Upper deck of a robot, inside a shell of 215 mm inner radius. Origin: body axis; front −y; bearings from front toward +x.

- Posts, M6: radius 205 at ±91° and ±142.5°; also (±40, −140), each with 3 mm pins offset (−6.5, −6.5) and (6.5, 5.5).
- Door pivots: radius 185 at 60°, 180°, 300°. Housing spigot 32 mm, three M3 on a 42 mm circle. A 6 mm pin, 40 from each pivot, sweeps the inner 180° through the deck and must stop at both ends against 3 N m.
- Per bay: switches, M3, ±57.3 beside the pivot; liner, M3, 74 from it at ±45° inward; ribs 9 wide from ±83.8, reaching from the shell in to the pivot's line.
- Collar spacers: M4, radius 110, at the bays' bearings.
- Racks at 120° and 240°: M4 at ±45, 117 out; cables outside them.
- Passing through: 178 mm neck, its screw heads 1.7 proud; carriage x ±58, y −115 to −29, its screw heads to −119; 20 mm pipe at (96, 151).
- Front panel: forward of y −180. Its two stops, at x ±90 to ±116, lean on the deck's edge when the stop button is struck; the camera's cable rises between them.

300 yearly.

Nearly everything asked is a hole in one plane, so the deck is a flat 4 mm sheet of 5052, laser cut, with small holes drilled, reamed or tapped. At 426 mm across it clears the shell by 2 mm.

The doors need end stops, and the sheet can be the stop. Each pin runs in an arc slot 7 mm wide whose ends meet it at exactly 0 and 180 degrees. The load is 3 / 0.040 = 75 N, on 6 × 4 mm only 3 MPa, so no separate stop blocks are needed.

The lift posts must stand true, so their pins enter reamed 3.03 mm holes while the M6 holes have play. Door housings are centred by 32.2 mm holes. The neck passes a 188 mm opening with 5 mm all round, 3.3 at its screw heads, joined to a 124 mm wide window for the carriage. Notches let the ribs down past the edge, and the front is cut straight at y −179.7 behind the panel, and at −174 over the middle 160 mm.

The part in CadQuery (millimetres):

```python
"""Top deck."""

from math import cos, degrees, radians, sin
import cadquery as cq

SIDES = (-1, 1)
CLEAR = {3: 3.4, 4: 4.5, 5: 5.5, 6: 6.6}
mirror_t = 0.8
deck_t = 4
cover_gap = 0.3
dowel_slip_hole = 3.03
sleeve_d = 6
base_r = 270
bay_bearings = (60, 180, 300)
air_bearings = (120, 240)
rib_w = 9
collar_screw_r = 110
panel_y = -180
handle_beam_r = 205
neck_r = 89
pivot_r = 185
housing_screw_r = 21
three_screws = (60, 180, 300)
stop_pin_r, switch_length, switch_gap, liner_apothem, liner_screw_r = 40, 27, 0.8, 83, 74
switch_x = stop_pin_r + sleeve_d / 2 + switch_gap + switch_length / 2
fill_at = (96, 151)
side_post_bearings = (91, 142.5)
deck_r = 214
top_deck_r = 213
post_x = 40
post_y = -140
post_dowels = [(-6.5, -6.5), (6.5, 5.5)]
lift_dowels = [(side * post_x + x, post_y + y) for side in SIDES for x, y in post_dowels]
fill_pipe_d = 20
rack_top_screws = [(-45, -117), (45, -117)]


def polar(bearing, r):
    return r * sin(radians(bearing)), -r * cos(radians(bearing))


def ring_of(bearings, r):
    return [polar(b, r) for b in bearings]


def shifted(points, by):
    return [(x + by[0], y + by[1]) for x, y in points]


def turned(points, bearing):
    c, s = cos(radians(bearing)), sin(radians(bearing))
    return [(x * c - y * s, x * s + y * c) for x, y in points]


def in_bays(points):
    return [p for b in bay_bearings for p in turned(shifted(points, (0, -pivot_r)), b)]


def in_air_units(points):
    return [p for b in air_bearings for p in turned(points, b)]


def holes(body, d, points):
    return body.pushPoints(points).circle(d / 2).cutThruAll()


def window(x0, x1, y0, y1, r, bearing=0):
    return (
        cq.Workplane("XY")
        .box(abs(x1 - x0), abs(y1 - y0), deck_t, centered=(True, True, False))
        .edges("|Z")
        .fillet(r)
        .translate(((x0 + x1) / 2, (y0 + y1) / 2, 0))
        .rotate((0, 0, 0), (0, 0, 1), bearing)
    )


def stop_slot(r, width, end_angle):
    c, s = cos(radians(end_angle)), sin(radians(end_angle))
    inner, outer = r - width / 2, r + width / 2
    return (
        cq.Workplane("XY")
        .moveTo(outer * c, outer * s)
        .threePointArc((0, outer), (-outer * c, outer * s))
        .tangentArcPoint((-inner * c, inner * s), relative=False)
        .threePointArc((0, inner), (inner * c, inner * s))
        .tangentArcPoint((outer * c, outer * s), relative=False)
        .close()
        .extrude(deck_t)
    )


rib_x = liner_apothem + mirror_t
liner_screws = ring_of((135, 225), liner_screw_r)
side_posts = ring_of([side * b for side in SIDES for b in side_post_bearings], handle_beam_r)

play = degrees(0.5 / stop_pin_r)
deck = cq.Workplane("XY").circle(top_deck_r).circle(neck_r + 5).extrude(deck_t)
deck = deck.cut(window(-62, 62, -122, -40, 4))
deck = deck.cut(window(-deck_r, deck_r, -base_r, panel_y + cover_gap, 4))
deck = deck.cut(window(-80, 80, -base_r, -174, 4))
for bearing in air_bearings:
    deck = deck.cut(window(-56, 56, -186, -128, 10, bearing))
for bearing in bay_bearings:
    for side in SIDES:  # the jamb ribs pass here
        deck = deck.cut(
            window(side * (rib_x - 1), side * (rib_x + rib_w + 1), -base_r, 2 - pivot_r, 1, bearing)
        )

slot = stop_slot(stop_pin_r, 7, play).translate((0, -pivot_r, 0))
for bearing in bay_bearings:  # the ends of these slots stop the doors
    deck = deck.cut(slot.rotate((0, 0, 0), (0, 0, 1), bearing))

deck = holes(deck, 32.2, in_bays([(0, 0)]))
deck = holes(deck, CLEAR[3], in_bays(ring_of(three_screws, housing_screw_r)))
deck = holes(deck, 3, in_bays(liner_screws + [(side * switch_x, 0) for side in SIDES]))
deck = holes(deck, CLEAR[4], in_air_units(rack_top_screws))
deck = holes(deck, 4, ring_of(bay_bearings, collar_screw_r))
deck = holes(deck, CLEAR[6], side_posts + [(side * post_x, post_y) for side in SIDES])
deck = holes(deck, dowel_slip_hole, lift_dowels)
deck = holes(deck, fill_pipe_d + 1, [fill_at])

result = deck
```
